- Last stage of a planetary toy motor: carries three planets and drives a cross axle that slides in and out by hand.
- Datum: z = 0 lies 0.2 mm behind the nose's inner face, with the gears toward +z.
- Planets: 2.4 mm wide from z = 1.3, bores 2.2 mm, on a 4.8 mm radius. The next carrier's disc starts at z = 3.9; its sun, 5.1 mm across, reaches forward to z = 1.4.
- A fixed ring's face lies at z = 1.3, from about 15.7 to 18.2 mm across. Room for a disc: 16.8 mm across.
- The nose's bearing runs from z = -9.3 to -0.2, 7.4 mm across at its mouth and 7.6 mm inside. Ahead of it, 8 mm is free.
- Axle: 4.7 mm across, 1.8 mm arms, tip rounded by 0.6 mm. Its end stands anywhere from z = -7.9 to 0.1.
- The axle must stay where it is put, with about 3 N of friction.
- 405 rpm; 110 N mm at stall; no push on the axle may reach the planets.
- 20,000 a year.

The axle's end moves 8 mm, so the socket has to be long. Its mouth stands 2.5 mm out of the nose, at z = -11.8, which keeps 3.9 mm of axle engaged at the far end. A 0.8 mm floor shuts the socket off from the gears.

The disc is 16.4 mm across, larger than the ring's opening. A push on the axle lands on the ring's face and not on the planets.

For the friction, a slit 1 mm wide and 7 mm deep parts the mouth into two jaws. Each has a pad that stands 0.05 mm into the tip of an arm, 1.8 mm from the mouth, so it still rests on the axle at full withdrawal. The flats carry the torque, though in that position only the split part does; that needs a stall test.

Each planet pin, 2 mm thick, takes 110 / (3 × 4.8) = 7.6 N, or about 13 MPa. Acetal suits pins, bearing and springs. Two slides form the hub and draw first, so the jaws can spring off the core.

The part in FreeCAD (millimetres):

```python
"""Output carrier. The second stage's carrier; its hub runs in the nose and is the blind socket for the cross axle, and its disc takes the axle's push to the ring.
The socket's flats carry the torque. Its two jaws spring on the tips of the axle's arms and keep the axle where it is put;
they are thinner outside by as much as the axle spreads them."""

import math
import FreeCAD as App
import Part
from FreeCAD import Vector

GAP = 0.1  # the cutter of a lead-in runs on this far into the bore
DRAFT = 0.5
AXLE_D, AXLE_ARM = 4.7, 1.8  # cross axle
AXLE_SLIP = 0.15  # a cross bore is this much wider than the axle, where it slides
GRIP_H, GRIP_RAMP = 0.3, 1.2
LEAD_IN = 0.3
SLIT_W = 1.0
NOSE_X = 9.2  # inner face of the nose, from a line 0.1 ahead of its mouth
FINE_MODULE = 0.4
SUN_Z, PLANET_Z, PLANETS = 11, 13, 3
ORBIT = FINE_MODULE * (SUN_Z + PLANET_Z) / 2
PLANET_W, PLANET_PIN_D = 2.4, 2.0
CARRIER_T = 1.2
THRUST_D = 16.4  # the output carrier's disc, which lies between the nose and the ring's face
OUTPUT_D, OUTPUT_PROUD = 7.4, 2.4  # its hub stands 2.4 ahead of that line, 2.5 out of the nose, and so keeps 3.9 of the axle at full withdrawal
SOCKET_FLOOR = 0.8  # shuts the axle's socket off from the gears
JAW_L = 7.0  # a slit this deep parts the socket's mouth into two springy jaws
PAD_AT, PAD_L, PAD_BITE = 1.8, 1.2, 0.05  # each jaw's friction pad: its middle from the mouth, its crest, and how far it stands into the axle
FLOAT = 0.1
STAGE_L = CARRIER_T + PLANET_W + 3 * FLOAT
OUTPUT_X = NOSE_X + 2 * FLOAT  # front face of this carrier's disc, from the same line; it is the part's z = 0
LEAN = math.tan(math.radians(DRAFT))
ORIGIN, Z_AXIS = Vector(0, 0, 0), Vector(0, 0, 1)


def outline(*points):
    points = [Vector(*p) for p in points]
    return Part.Face(Part.makePolygon(points + points[:1]))


def turned(*points):
    """A solid of revolution about Z through (radius, z) points."""
    return outline(*[(r, 0, z) for r, z in points]).revolve(ORIGIN, Z_AXIS, 360)


def cross(arm, span, length):
    """A straight cross, standing on z = 0."""
    slab = Part.makeBox(2 * span, arm, length, Vector(-span, -arm / 2, 0))
    arms = slab.fuse(slab.rotated(ORIGIN, Z_AXIS, 90)).removeSplitter()
    # the seam lies between the arms
    return Part.makeCylinder(span / 2, length).rotated(ORIGIN, Z_AXIS, 45).common(arms)


def drafted_cross(arm, span, length, angle=DRAFT):
    """A cross, standing on z = 0, that narrows upwards by the draft; the corners between its arms become round."""
    inset, side = length * math.tan(math.radians(angle)), arm / 2
    flank = outline(
        (side, side, 0),
        (side + span, side, 0),
        (side + span, side, length),
        (side - inset, side, length),
    ).extrude(Vector(0, span, 0))
    rounding = Part.makeCone(0, inset, length, Vector(side, side, 0), Z_AXIS, 90)
    rounding = rounding.rotated(Vector(side, side, 0), Z_AXIS, 180)
    corner = flank.fuse(flank.mirror(ORIGIN, Vector(1, -1, 0))).fuse(rounding).removeSplitter()
    solid = Part.makeCone(span / 2, span / 2 - inset, length).rotated(ORIGIN, Z_AXIS, 45)
    for i in range(4):
        solid = solid.cut(corner.rotated(ORIGIN, Z_AXIS, 90 * i))
    return solid


def cross_bore(length, land, fit):
    """The blind bore for a cross axle, from its mouth at z = 0 upwards, with a lead-in at the mouth.
    It is straight over `land` at its floor, and opens by the draft towards the mouth."""
    reach = length - land
    grow = fit + 2 * reach * LEAN
    straight = cross(AXLE_ARM + fit, AXLE_D + fit, land).translated(Vector(0, 0, reach))
    opening = drafted_cross(AXLE_ARM + grow, AXLE_D + grow, reach)
    lead_in = drafted_cross(AXLE_ARM + grow + 2 * LEAD_IN, AXLE_D + grow + 2 * LEAD_IN, LEAD_IN + GAP, 45)
    return opening.fuse(straight).fuse(lead_in).removeSplitter()


def planet_pins(disc):
    """A carrier's disc, standing on z = 0, with the pins of its planets."""
    height = STAGE_L - 2 * FLOAT
    pin = Part.makeCylinder(PLANET_PIN_D / 2, height, Vector(ORBIT, 0, 0))
    pin = pin.makeChamfer(LEAD_IN, [e for e in pin.Edges if e.CenterOfMass.z > height - 1e-4])
    pins = [pin.rotated(ORIGIN, Z_AXIS, 360 / PLANETS * i) for i in range(PLANETS)]
    return Part.makeCylinder(disc / 2, CARRIER_T).multiFuse(pins).removeSplitter()


hub = OUTPUT_X + OUTPUT_PROUD
depth, tip = hub + CARRIER_T - SOCKET_FLOOR, OUTPUT_D / 2 - hub * LEAN - PAD_BITE
crest, near, far = AXLE_D / 2 - PAD_BITE, PAD_AT - PAD_L / 2 - hub, PAD_AT + PAD_L / 2 - hub
pad = [(crest, near), (crest, far), (crest + GRIP_H, far + GRIP_RAMP), (crest + GRIP_H, LEAD_IN - hub)]

piece = planet_pins(THRUST_D)
piece = piece.fuse(turned((0, 0), (OUTPUT_D / 2, 0), (tip, LEAD_IN - hub), (tip - LEAD_IN, -hub), (0, -hub))).removeSplitter()
piece = piece.cut(cross_bore(depth, SOCKET_FLOOR, AXLE_SLIP).translated(Vector(0, 0, -hub)))

pad_w = AXLE_ARM + 2 * LEAD_IN
for way in (1, -1):
    face = outline(*[(-pad_w / 2, way * y, z) for y, z in pad])
    piece = piece.fuse(face.extrude(Vector(pad_w, 0, 0)))
piece = piece.removeSplitter()

# the slit, with a round end
slit_r, slit_end = SLIT_W / 2, JAW_L - hub
a = Vector(-OUTPUT_D, -slit_r, slit_end - slit_r)
b = Vector(-OUTPUT_D, -slit_r, -hub - SLIT_W)
c = Vector(-OUTPUT_D, slit_r, -hub - SLIT_W)
d = Vector(-OUTPUT_D, slit_r, slit_end - slit_r)
slit = Part.Wire([
    Part.LineSegment(a, b).toShape(),
    Part.LineSegment(b, c).toShape(),
    Part.LineSegment(c, d).toShape(),
    Part.Arc(d, Vector(-OUTPUT_D, 0, slit_end), a).toShape(),
])
piece = piece.cut(Part.Face(slit).extrude(Vector(2 * OUTPUT_D, 0, 0)))

result = piece.removeSplitter()
Part.show(result)
```
